We need the housing that turns on a robot's swivel reducer and carries its column through a cover plate. Datum: swivel axis, x rearward, z up from the reducer's seat.

Below is a Ø340 spigot, 10 mm high, with sixteen M10 threads on Ø364, the first at 11.25°. The cover plate lies at z 80, and its bearing on the Ø270 gear's shaft centres the housing. The same screws clamp it, plus two M8 at x 388, y ±74 and an 8 mm pin at x −182. Three gears run between z 51 and 78: Ø270 at x 0, Ø156 at x 207, Ø66 at x 312. The middle one's 16 mm pin has an 11 mm foot below z 50, ground to Ø16.04 for a press fit. Grease stands to z 65.

An end stop mounts at 60°, 232 mm out, on two M20 screws 116 mm apart at z 57. A crash pushes it sideways with about 50 kN, 46 mm below the seat. The column brings 7 kN·m of tilt and 3.45 kN·m of torque. 200 a year.

The housing has to be a grease-tight gear case and a structural ring at once. At 200 a year that points to a sand casting in A356, milled on both faces.

The ring is Ø400 with a Ø310 bore, which leaves 20 mm round the large gear and a 45 mm wall for the Ø364 screws. Fourteen of the sixteen screws pass through. The two nearest the tail would come out in the idler's room, so they are left out.

A tail 186 mm wide reaches x 406 and holds the two smaller gears in rooms 30 mm deep, with 3 mm round their tips. Pockets from below lighten it. They leave 20 mm of floor under the idler, where its pin is pressed in, and 12 mm under the pinion.

The stop gets a boss from z 32 to the top, milled flat at 232 mm. Its M20 threads are 34 mm deep, 1.7 diameters, because they are in aluminium. A taper-plug hole at z 65 shows the grease level.

The part in build123d (millimetres):

```python
"""Turret."""

import math
from collections import namedtuple
from build123d import *

LEAD_IN = 1
FIT = 0.02  # a hole that grips a dowel or a bearing is so much under size, one that slides over it so much over
PITCH = {3: 0.5, 4: 0.7, 5: 0.8, 6: 1, 8: 1.25, 10: 1.5, 12: 1.75, 16: 2, 20: 2.5, 36: 1.5}
TAP_DRILL = {3: 2.5, 4: 3.3, 5: 4.2, 6: 5, 8: 6.8, 10: 8.5, 12: 10.2, 16: 14, 20: 17.5, 36: 34.5}
CLEAR = {3: 3.4, 4: 4.5, 5: 5.5, 6: 6.6, 8: 9, 10: 11, 12: 13.5, 16: 17.5, 20: 22}
PLUG = 10
PLUG_PITCH = 1
PLUG_LONG = 8
GREASE_WAY = 7
UP = (0, 0, 1)
DOWN = (0, 0, -1)
RIGHT = (1, 0, 0)
BACK = (0, 1, 0)
ON_BASE = (Align.CENTER, Align.CENTER, Align.MIN)
Holes = namedtuple("Holes", "name kind d depth spots way through fine cone", defaults=(DOWN, False, None, None))


def thread_pitch(h):
    return h.fine or PITCH[h.d]


def tap_drill(h):
    return h.d - h.fine if h.fine else TAP_DRILL[h.d]


def ring(pcd, count, start=0, x=0, y=0):
    """Points on a pitch circle."""
    turns = [math.radians(start + 360 * k / count) for k in range(count)]
    return [(x + pcd / 2 * math.cos(t), y + pcd / 2 * math.sin(t)) for t in turns]


def grid(xs, ys):
    return [(x, y) for x in xs for y in ys]


def both(v, about=0):
    return (about - v, about + v)


def level(points, z):
    return [(x, y, z) for x, y in points]


def ream_drill(d):
    return round(d) - (0.2 if d < 13 else 0.5)


def port(hub, angle, z, x=0):
    """The mouth of a radial hole in a hub, and the way in."""
    (u, v), = ring(2, 1, angle)
    return [(x + u * hub / 2, v * hub / 2, z)], (-u, -v, 0)


def grease_port(name, wall, spots, way):
    """A plug's blind thread, and the narrower way from it into the grease room."""
    return [Holes(name + " way", "drill", GREASE_WAY, wall, spots, way, True), Holes(name, "tap", PLUG, PLUG_LONG + 3, spots, way, fine=PLUG_PITCH)]


def zero_mark(hub, z, x=0):
    """A drilled dimple on the far side; where two stand over each other, their joint is at zero."""
    return Holes("zero mark", "drill", 3, 2, *port(hub, 90, z, x))


Reducer = namedtuple("Reducer", "output body flange pcd count bolt z_case z_flange z_seat z_top height bearing out_pcd out_count out_bolt bore")
RV_200C = Reducer(260, 340, 394, 364, 16, 10, 27, 68, 90, 100, 110, (250, 300, 20), 200, 9, 16, 112)
MODULE = 3
Z_MOTOR = 20
Z_IDLER = 50
Z_CENTRE = 88
GEAR_ROOM = 30
PIN_END = 16
PIN_END_LONG = 11


def centres(*teeth):
    """The distance from the first gear of a straight train to its last."""
    return sum(MODULE * (a + b) / 2 for a, b in zip(teeth, teeth[1:]))


def tip(teeth):
    return MODULE * (teeth + 2)


CARRIER_Z = 215
STOP_ANGLE = 60
STOP_RADIUS = 232
STOP_Z = 362
Tang = namedtuple("Tang", "thick head neck tip long straight bolt screws")
SWIVEL_TANG = Tang(25.4, (158, 42), 44, 20, 94, 32, 20, grid(both(58), (0,)))


def on(face, points, z=0):
    """Points of a face, in the coordinates that the face lies in."""
    return [tuple((face * Pos(x, y, z)).position) for x, y in points]


def into(face):
    return tuple(-Plane(face).z_dir)


TURRET_Z = CARRIER_Z + RV_200C.z_seat
TURRET, TURRET_HIGH, TURRET_BORE = 400, 80, 310
CASE_PLAY = 0.25  # the reducer's seat is too large to bore to H7, and is milled
TAIL_X, TAIL_WIDE, TAIL_CORNER = 406, 186, 8
TAIL_WALL, TAIL_END_WALL, TAIL_POCKET, TAIL_DEEP_POCKET, TAIL_DEEP_X = 13, 28, 30, 38, 270
IDLER_X, MOTOR_X = centres(Z_CENTRE, Z_IDLER), centres(Z_CENTRE, Z_IDLER, Z_MOTOR)
TURRET_SCREWS = ring(RV_200C.pcd, RV_200C.count, 180 / RV_200C.count)[1:-1]
TAIL_SCREWS = grid((388,), both(74))
PLATE_PIN = ring(RV_200C.pcd, 1, 180)  # the idler's pin locates the plate, and this one, across the axis from it, clocks it
STOP_FACE = Rot(0, 0, STOP_ANGLE) * Plane((STOP_RADIUS, 0, STOP_Z - TURRET_Z), x_dir=BACK, z_dir=RIGHT).location
STOP_BOSS_Z = STOP_Z - TURRET_Z - SWIVEL_TANG.head[1] / 2 - 4
TURRET_HOLES = [
    Holes("gear room", "sink", TURRET_BORE, TURRET_HIGH, [(0, 0, TURRET_HIGH)], DOWN, True),
    Holes("idler room", "sink", tip(Z_IDLER) + 6, GEAR_ROOM, [(IDLER_X, 0, TURRET_HIGH)]),
    Holes("pinion room", "sink", tip(Z_MOTOR) + 6, GEAR_ROOM, [(MOTOR_X, 0, TURRET_HIGH)]),
    Holes("idler pin", "ream", PIN_END, PIN_END_LONG + 1, [(IDLER_X, 0, TURRET_HIGH - GEAR_ROOM)]),
    Holes("case screws", "drill", CLEAR[RV_200C.bolt], TURRET_HIGH, level(TURRET_SCREWS, TURRET_HIGH), DOWN, True),
    Holes("tail screws", "tap", 8, 18, level(TAIL_SCREWS, TURRET_HIGH)),
    Holes("plate dowel", "ream", 8 - FIT, 12, level(PLATE_PIN, TURRET_HIGH)),
    Holes("case seat", "seat", RV_200C.body + CASE_PLAY, RV_200C.z_top - RV_200C.z_seat + 2, [(0, 0, 0)], UP),
    *grease_port("level plug", 46, *port(TURRET, 112.5, 65)),
    Holes("stop screws", "tap", SWIVEL_TANG.bolt, 34, on(STOP_FACE, SWIVEL_TANG.screws), into(STOP_FACE)),
    zero_mark(TURRET - 2, 7),
]


def cut_holes(families):
    """Cuts families of holes into the part that is being built. A blind thread's drill goes three pitches deeper."""
    for h in families:
        with Locations(*[Plane(p, z_dir=h.way).location for p in h.spots]):
            Cylinder(h.d / 2, h.depth, align=ON_BASE, mode=Mode.SUBTRACT)
            if h.kind == "tap" and not h.through:
                Cylinder(tap_drill(h) / 2, h.depth + 3 * thread_pitch(h), align=ON_BASE, mode=Mode.SUBTRACT)
            if h.kind == "ream" and not h.through:
                Cylinder(ream_drill(h.d) / 2, h.depth + 1.5, align=ON_BASE, mode=Mode.SUBTRACT)
            if h.kind == "drill" and not h.through:
                with Locations((0, 0, h.depth)):
                    Cone(h.d / 2, 0, 0.3 * h.d, align=ON_BASE, mode=Mode.SUBTRACT)
            if h.kind == "seat":
                Cone(h.d / 2 + LEAD_IN, h.d / 2, LEAD_IN, align=ON_BASE, mode=Mode.SUBTRACT)
            if h.cone:
                Cone(h.cone / 2, h.d / 2, (h.cone - h.d) / 2, align=ON_BASE, mode=Mode.SUBTRACT)


def keyhole(d):
    """A circle with the tail that carries the motor: the outline of turret and turret plate."""
    with BuildSketch() as sketch:
        Circle(d / 2)
        with Locations((TAIL_X / 2, 0)):
            RectangleRounded(TAIL_X, TAIL_WIDE, TAIL_CORNER)
        fillet(sketch.vertices().filter_by_position(Axis.X, d / 4, d / 2), 12)
    return sketch.sketch


def tail_pocket(start, deep, stock, inset=0):
    """A cast pocket under the turret's tail, from the ring or from x = start."""
    with BuildPart() as pocket:
        with BuildSketch() as mouth:
            with Locations((start, 0)):
                Rectangle(TAIL_X - TAIL_END_WALL - inset - start, TAIL_WIDE - 2 * (TAIL_WALL + inset), align=(Align.MIN, Align.CENTER))
            Circle(TURRET / 2 - 4, mode=Mode.SUBTRACT)
            fillet(mouth.vertices(), 12)
        floor = extrude(amount=deep, taper=3).faces().sort_by(Axis.Z)[-1]
        fillet(floor.edges(), 4)
        if stock:
            extrude(mouth.sketch, amount=stock, dir=DOWN, taper=-3)
    return pocket.part


def turret_body(stock=0):
    """The turret's casting; stock: what stands on its two faces. The boss for the stop has its stock in any case."""
    with BuildPart() as body:
        extrude(Pos(0, 0, TURRET_HIGH + stock) * keyhole(TURRET), amount=-TURRET_HIGH - 2 * stock, taper=1)
        with BuildSketch(Plane.XY.offset(TURRET_HIGH + stock)):
            with PolarLocations(STOP_RADIUS + 4, 1, STOP_ANGLE):
                RectangleRounded(STOP_RADIUS - TURRET / 2 + 30, SWIVEL_TANG.head[0] + 8, 3, align=(Align.MAX, Align.CENTER))
        extrude(amount=STOP_BOSS_Z - TURRET_HIGH - stock, taper=1)
        add(tail_pocket(0, TAIL_POCKET, stock), mode=Mode.SUBTRACT)
        add(tail_pocket(TAIL_DEEP_X, TAIL_DEEP_POCKET, stock, 8), mode=Mode.SUBTRACT)
    return body.part


with BuildPart() as turret:
    add(turret_body())
    with Locations(STOP_FACE):
        Box(TURRET / 2, TURRET_HIGH, 10, align=ON_BASE, mode=Mode.SUBTRACT)
    cut_holes(TURRET_HOLES)

result = turret.part
```
